In each pole of a disconnector, two copper leaves, 2 mm thick and 40 wide, grip a tongue between them. One spring on one bolt squeezes them. Your plate lies on the outside of a leaf and carries the spring's force to where the leaf touches the tongue. The same plate must serve both leaves.

Measure back from the contact line, toward the blade's root:

- leaf tip: 10 in front of the line
- spring bolt, M8: 18 behind; the spring is 15 mm outside and 11 mm inside
- guide bolt, M6: 36 behind
- lips of an earthing contact: these come as near as 44.5 behind

The spring presses with about 150 N. The plate must not turn on its bolt. Outdoors, with ice, 25 years. 9,000 a year.

A 2 mm copper leaf would dish under a single spring, so the plate has to be the stiff member. It is 3 mm S235 and covers the leaf's full 40 mm width. With the force 18 mm from the contact line and 26 mm from the plate's rear edge, the bending moment is about 1.6 N m. Beside the bolt hole that is 1,600 / 46.5 = 34 MPa.

The plate is 54 mm long. It starts flush with the leaf's tip and ends 44 mm behind the line, just short of the earthing contact's lips.

The spring bolt's hole is 9 mm, which leaves the 11 mm bore of the spring fully seated. A 6.6 mm hole takes the guide bolt and stops the plate from turning.

Flat, with round holes and 9,000 a year, it is pierced and blanked in a compound die. It is symmetrical about its length, so it fits either leaf. Zinc plating follows tumbling.

The model, in FreeCAD:

```python
"""Pressure plate.

The origin lies on the spring bolt's axis, 18 mm behind the contact line, on the face that meets the leaf; x points to the leaf's tip.
LEAF_TIP, GUIDE_BOLT_R and SPRING_BOLT_R are measured along the blade from the axis that it turns on; the contact line is at 178.
"""

import FreeCAD as App
import Part
from FreeCAD import Vector

CLEAR = {5: 5.5, 6: 6.6, 8: 9, 10: 11, 12: 14}
CORNER_R = 1
BLADE_W = 40
LEAF_TIP = 188
PLATE_L, PLATE_T = 54, 3
GUIDE_BOLT_R = 142
SPRING_BOLT_R = 160


def flat_bar(start, end, width, thickness, holes):
    """A strip along x, with holes (x, diameter) on its middle line."""
    bar = Part.makeBox(end - start, width, thickness, Vector(start, -width / 2, 0))
    corners = [e for e in bar.Edges if abs(e.CenterOfMass.z - thickness / 2) < 1e-6
               and abs(e.BoundBox.ZLength - thickness) < 1e-3]
    bar = bar.makeFillet(CORNER_R, corners)
    for x, d in holes:
        bar = bar.cut(Part.makeCylinder(d / 2, thickness + 2, Vector(x, 0, -1)))
    return bar


tip = LEAF_TIP - SPRING_BOLT_R

result = flat_bar(tip - PLATE_L, tip, BLADE_W, PLATE_T, [(0, CLEAR[8]), (GUIDE_BOLT_R - SPRING_BOLT_R, CLEAR[6])])
Part.show(result)
```
